Middle of a servo's three-part housing, carrying motor, board and gears. Datum: centre of the servo's underside, x toward the lead, z up, mm. 100,000 a year.
- Passes a 41 x 20.7 opening; seams at z 4.2 and 27.
- Lid inside: 38.3 x 18.0; together they hold the gear pins upright. Cover lips: 38.1 x 17.8.
- Motor 17 x 20 at x -9.9, face z 22.8, nose 4.5, M1.6 screws at y ±6, pinion to z 26.9.
- Potentiometer below x 10.1, 3 mm shaft upward, screws at y ±7.3.
- Bearing, bore 6, x 10.1, z 26.7 to 29.7: 230 N sideways.
- Output gear turns round it: radius 7 from z 26.7, 8.7 from z 28.5.
- Bush 4 mm, x -0.9, top z 25.2; wheel round it, radius 7.7, z 25.2 to 26.2, enters sideways.
- Pin 1.5 mm, x -9.9, from z 28.8; its gear rests at z 30.7, bore radius 4 below, teeth to radius 7.4 from z 26.6.
- Board 16.6 x 17.4, top z 11, x 7.2.
- Grommet neck 6.1 x 3.1, lead end, z 4.2.
- Four 2 mm screws, 35.4 x 15.4.

Everything hangs from one level, so I put a 1.3 mm deck across a box whose walls are 1.1 mm thick below it. It is moulded in PA6-GF30, cored from both ends. The deep walls have 0.5° of draft; the tray above the deck, 2.1 mm deep, and the bearing's post are straight, and short enough to eject so.

Over the motor pinion stands a hood, open toward the wheel. The small boss on top, which holds the 1.5 mm pin, has the same radius as the end of the motor's bore. The core from below therefore forms its underside, and the mould needs no slide. The bore is closed all round at deck level and centres the motor's nose with 0.02 mm a side.

The bearing sits on a hollow post, 6.01 mm outside and 3.2 inside, with the potentiometer's shaft within. 230 N at 1.5 mm above the shoulder bends it to about 18 MPa.

Lips 1.2 mm high enter the lid 0.02 mm tight a side. They are left out beside the wheel so that it can slide in. Ledges above the board keep it from rising.

The part in CadQuery (millimetres):

```python
"""Middle case."""

from math import radians, tan
import cadquery as cq

LENGTH = 40.5
WIDTH = 20.2
TOP_LENGTH, TOP_WIDTH = 40.1, 19.8  # at the upper seam, after the middle case's draft
LOWER_SEAM = 4.2
UPPER_SEAM = 27
DRAFT = 0.5
CORNER_R = 0.5
WALL, TOP_WALL, INSIDE_R = 1.1, 0.9, 0.3
LIP_H = 0.9
LIP_T = 1
REGISTER_H, REGISTER_GRIP = 1.2, 0.02  # the deck's lips are this tight a side in the top case, and hold the gear axes upright
LEAD_IN, PILOT_PLAY = 0.2, 0.02  # at bores and spigots, a side
OUTPUT_X = 10.1
CENTRE_X = OUTPUT_X - 11
END_X = MOTOR_X = CENTRE_X - 9  # the end pin stands over the motor's shaft
SCREW_PITCH = (35.4, 15.4)
SCREW_HOLE_D = 2.2
COLUMN_R = 1.96
DECK_BOTTOM, DECK_TOP = 23.6, 24.9
GEAR_1_Z = 25.2
PINION_2_Z = 30.7
HOOD_D, HOOD_FRONT, HOOD_CEILING, HOOD_TOP = 7.4, 1, 28.3, 29.8
GEAR_WAY_R = 7.95  # room for wheel 1, which slides in from the side
CENTRE_BUSH_D = 4
END_PIN_D = 1.5
END_PIN_Z = 28.8
END_PIN_PRESS = 0.015
NYLON_PRESS = 0.03
BUSH_L = 1.6
LOWER_BUSH_Z = GEAR_1_Z - BUSH_L
BEARING = (6, 12, 3)
LOWER_BEARING_Z = 26.7
RING_RELIEF = 0.15
RING_EDGE = 0.15
POST_D, POST_L, POST_SHOULDER_D, POST_BORE, POST_RIB = 6.01, 2.9, 7.4, 3.2, (3, 1.5)
MOTOR_Z = 22.8
MOTOR_NOSE_D = 4.5
MOTOR_SCREW_PITCH = 12
MOTOR_SCREW_D = 1.6
MOTOR_SCREW_Z = MOTOR_Z + 1.3
MOTOR_PAD_W, CRADLE_X, CRADLE_Y, RIB_T = 7.4, -1.75, 4.5, 0.9
POT_H = 5
POT_PILOT_D = 4.2
POT_PILOT_H = 0.7
POT_EAR_T, POT_SCREW_PITCH, POT_BOSS_D = 0.8, 14.6, 3.3
POT_SCREW_D = 1.6
POT_SCREW_PILOT = 1.3
POT_Z = DECK_BOTTOM - POT_H - 0.15  # it seats on its ears, clear of the deck
SLOT_Z = LOWER_BEARING_Z + BEARING[2] + RING_RELIEF
BOARD_T = 1
BOARD_X = 7.2
BOARD_Z = 10
LEDGE_PITCH = 13.6
LEDGE_Y = 7.9
BOARD_PLAY = 0.15
GROMMET_NOTCH = (5.8, 2.8, 0.5)  # squeezes the neck's rubber by a fifth onto the lead


def level(z, x=0):
    """A workplane at this height, centred on this x."""
    return cq.Workplane("XY", origin=(x, 0, z))


def lean(height):
    """What the draft takes off a side over this height."""
    return height * tan(radians(DRAFT))


def rims(part, diameter, z):
    """The round edges of this diameter at this height."""
    return part.edges("%CIRCLE").filter(
        lambda e: abs(2 * e.radius() - diameter) < 1e-4 and abs(e.Center().z - z) < 1e-4
    )


def cone(x, y, z, bottom_r, top_r, height):
    """An upright cone, standing on this point."""
    return cq.Solid.makeCone(bottom_r, top_r, height, cq.Vector(x, y, z))


def between_columns(length, width, radius):
    """A rectangle less the four corners of the case, out from this radius round each case screw."""
    return (
        cq.Sketch()
        .rect(length, width)
        .rarray(SCREW_PITCH[0] + 2 * radius, SCREW_PITCH[1] + 2 * radius, 2, 2)
        .rect(4 * radius, 4 * radius, mode="s")
        .reset()
        .vertices("not (<X or >X or <Y or >Y)")
        .fillet(radius)
        .reset()
    )


def room(length, width, column_r, floor, ceiling):
    """The drafted room between walls and screw columns, with its sizes at the floor."""
    less = lean(ceiling - floor)
    bottom = between_columns(length, width, column_r)
    top = between_columns(length - 2 * less, width - 2 * less, column_r + less)
    return (
        level(floor)
        .placeSketch(bottom, top.moved(cq.Location(cq.Vector(0, 0, ceiling - floor))))
        .loft()
        .edges(">Z")
        .fillet(INSIDE_R)
    )


def rib(length, height):
    """A rib that widens upward with the draft."""
    more = 2 * lean(height)
    return (
        cq.Workplane("XY")
        .rect(RIB_T, length)
        .workplane(offset=height)
        .rect(RIB_T + more, length + more)
        .loft()
        .val()
    )


def hood_bore():
    """The bore that centres the motor's nose, and runs on round its pinion."""
    nose_r, height = MOTOR_NOSE_D / 2 + PILOT_PLAY, HOOD_CEILING - MOTOR_Z
    return cone(MOTOR_X, 0, MOTOR_Z, nose_r, nose_r - lean(height), height)


def middle_skin():
    outline = cq.Sketch().rect(LENGTH, WIDTH).vertices().fillet(CORNER_R)
    return level(LOWER_SEAM).placeSketch(outline).extrude(UPPER_SEAM - LOWER_SEAM, taper=DRAFT)


inner = (LENGTH - 2 * WALL, WIDTH - 2 * WALL)
lip = (TOP_LENGTH - 2 * (TOP_WALL - REGISTER_GRIP), TOP_WIDTH - 2 * (TOP_WALL - REGISTER_GRIP))
tray = (lip[0] - 2 * LIP_T, lip[1] - 2 * LIP_T)
wall_y = (TOP_WIDTH - WALL) / 2
half_height = (UPPER_SEAM - LOWER_SEAM) / 2

case = middle_skin()

# Notch for the grommet's neck
notch = (
    cq.Workplane("YZ", origin=(LENGTH / 2, 0, LOWER_SEAM))
    .rect(GROMMET_NOTCH[0], GROMMET_NOTCH[1])
    .extrude(-2 * WALL)
    .edges("|X")
    .fillet(GROMMET_NOTCH[2])
)
case = case.cut(notch)

# Room for motor and electronics, between four screw columns
case = case.cut(room(*inner, COLUMN_R, LOWER_SEAM, DECK_BOTTOM))

# Gear deck, and the lips that locate the top case
case = case.cut(
    level(DECK_TOP).placeSketch(between_columns(*tray, COLUMN_R)).extrude(UPPER_SEAM - DECK_TOP)
)
lip_outline = (
    between_columns(*lip, COLUMN_R + LEAD_IN)
    .rect(*tray, mode="s")
    .push([(CENTRE_X, 0)])
    .rect(2 * GEAR_WAY_R, WIDTH, mode="s")
    .reset()
)
lips = (
    level(UPPER_SEAM)
    .placeSketch(lip_outline)
    .extrude(REGISTER_H, taper=DRAFT)
    .edges(">Z")
    .chamfer(LEAD_IN)
)
case = case.union(lips)

# Ribs beside the motor, and four ledges for the board
cradle_rib = rib(wall_y - CRADLE_Y, DECK_BOTTOM - LOWER_SEAM - LIP_H)
case = case.union(
    level(LOWER_SEAM + LIP_H + LEAD_IN, CRADLE_X)
    .rarray(1, wall_y + CRADLE_Y, 1, 2)
    .eachpoint(lambda loc: cradle_rib.moved(loc))
)
ledge = rib(wall_y - LEDGE_Y, DECK_BOTTOM - BOARD_Z - BOARD_T)
case = case.union(
    level(BOARD_Z + BOARD_T + BOARD_PLAY, BOARD_X)
    .rarray(LEDGE_PITCH, wall_y + LEDGE_Y, 2, 2)
    .eachpoint(lambda loc: ledge.moved(loc))
)

# Motor seat, and the boss for the centre pin's bush
case = case.union(
    level(MOTOR_Z, MOTOR_X).rect(MOTOR_PAD_W, 2 * wall_y).extrude(DECK_BOTTOM - MOTOR_Z)
)
boss_top = GEAR_1_Z - RING_RELIEF
case = case.union(
    level(MOTOR_Z, CENTRE_X).circle(CENTRE_BUSH_D / 2 + WALL).extrude(boss_top - MOTOR_Z)
)
case = case.cut(
    level(LOWER_BUSH_Z, CENTRE_X)
    .circle((CENTRE_BUSH_D - NYLON_PRESS) / 2)
    .extrude(boss_top - LOWER_BUSH_Z)
)
case = rims(case, CENTRE_BUSH_D - NYLON_PRESS, boss_top).chamfer(LEAD_IN / 2)
case = (
    case.copyWorkplane(level(DECK_TOP, MOTOR_X))
    .rarray(1, MOTOR_SCREW_PITCH, 1, 2)
    .cboreHole(
        MOTOR_SCREW_D + 0.2,
        2 * (MOTOR_SCREW_D + 0.15),
        DECK_TOP - MOTOR_SCREW_Z,
        DECK_TOP - MOTOR_Z,
    )
)

# Hood over the motor pinion, open toward wheel 1 above the deck only, so that the motor's nose is centred all round. The end pin is pressed into its top
hood_outline = (
    cq.Sketch()
    .circle(HOOD_D / 2)
    .push([(HOOD_FRONT + HOOD_D / 2, 0)])
    .rect(HOOD_D, HOOD_D, mode="s")
    .reset()
)
case = case.union(
    level(DECK_TOP, END_X).placeSketch(hood_outline).extrude(HOOD_TOP - DECK_TOP, taper=2 * DRAFT)
)
boss_r, boss_l = MOTOR_NOSE_D / 2 + PILOT_PLAY - lean(HOOD_CEILING - MOTOR_Z), PINION_2_Z - HOOD_CEILING
case = case.union(cone(END_X, 0, HOOD_CEILING, boss_r, boss_r - 2 * lean(boss_l), boss_l))
case = case.cut(hood_bore())
case = case.cut(
    level(END_PIN_Z, END_X).circle((END_PIN_D - END_PIN_PRESS) / 2).extrude(PINION_2_Z - END_PIN_Z)
)
case = rims(case, END_PIN_D - END_PIN_PRESS, PINION_2_Z).chamfer(LEAD_IN / 2)

# Ribbed post for the lower bearing, with the potentiometer's shaft inside
shoulder_l = LOWER_BEARING_Z - DECK_TOP
shoulder = (
    level(DECK_TOP, OUTPUT_X)
    .circle(POST_SHOULDER_D / 2)
    .extrude(shoulder_l)
    .cut(level(DECK_TOP, CENTRE_X).circle(GEAR_WAY_R - 0.1).extrude(shoulder_l))
)
case = case.union(shoulder)
case = case.union(
    level(DECK_TOP, OUTPUT_X).rect(POST_RIB[0], tray[1] + LIP_T).extrude(POST_RIB[1])
)
end_rib_l = (tray[0] + LIP_T) / 2 - OUTPUT_X
case = case.union(
    level(DECK_TOP, OUTPUT_X + end_rib_l / 2).rect(end_rib_l, POST_RIB[0]).extrude(POST_RIB[1])
)
case = case.union(level(LOWER_BEARING_Z, OUTPUT_X).circle(POST_D / 2).extrude(POST_L))
case = rims(case, POST_D, LOWER_BEARING_Z + POST_L).chamfer(LEAD_IN)
case = rims(case, POST_D, LOWER_BEARING_Z).fillet(RING_EDGE - 0.02)
bore_l = SLOT_Z - DECK_BOTTOM
case = case.cut(cone(OUTPUT_X, 0, DECK_BOTTOM, POST_BORE / 2 + lean(bore_l), POST_BORE / 2, bore_l))
case = case.cut(
    level(DECK_BOTTOM, OUTPUT_X).circle(POT_PILOT_D / 2 + PILOT_PLAY).extrude(POT_PILOT_H + 0.1)
)

# Bosses for the potentiometer's screws
boss_z = POT_Z + POT_EAR_T
boss_l = DECK_BOTTOM - boss_z
for y in (-POT_SCREW_PITCH / 2, POT_SCREW_PITCH / 2):
    case = case.union(cone(OUTPUT_X, y, boss_z, POT_BOSS_D / 2, POT_BOSS_D / 2 + lean(boss_l), boss_l))
    case = case.cut(
        level(boss_z, OUTPUT_X).center(0, y).circle(POT_SCREW_PILOT / 2).extrude(boss_l)
    )
    case = case.cut(cone(OUTPUT_X, y, boss_z, POT_SCREW_D / 2, POT_SCREW_PILOT / 2, LEAD_IN))

# Holes for the case screws, cored from both ends
waist_r = SCREW_HOLE_D / 2 - 0.05
mouth_r = waist_r + lean(half_height)
screw_hole = (
    cq.Workplane("XZ")
    .polyline(
        [
            (0, -half_height),
            (mouth_r, -half_height),
            (waist_r, 0),
            (mouth_r, half_height),
            (0, half_height),
        ]
    )
    .close()
    .revolve(360, (0, 0, 0), (0, 1, 0))
    .val()
)
case = case.cut(
    level(LOWER_SEAM + half_height)
    .rarray(*SCREW_PITCH, 2, 2)
    .eachpoint(lambda loc: screw_hole.moved(loc))
)

result = case
```
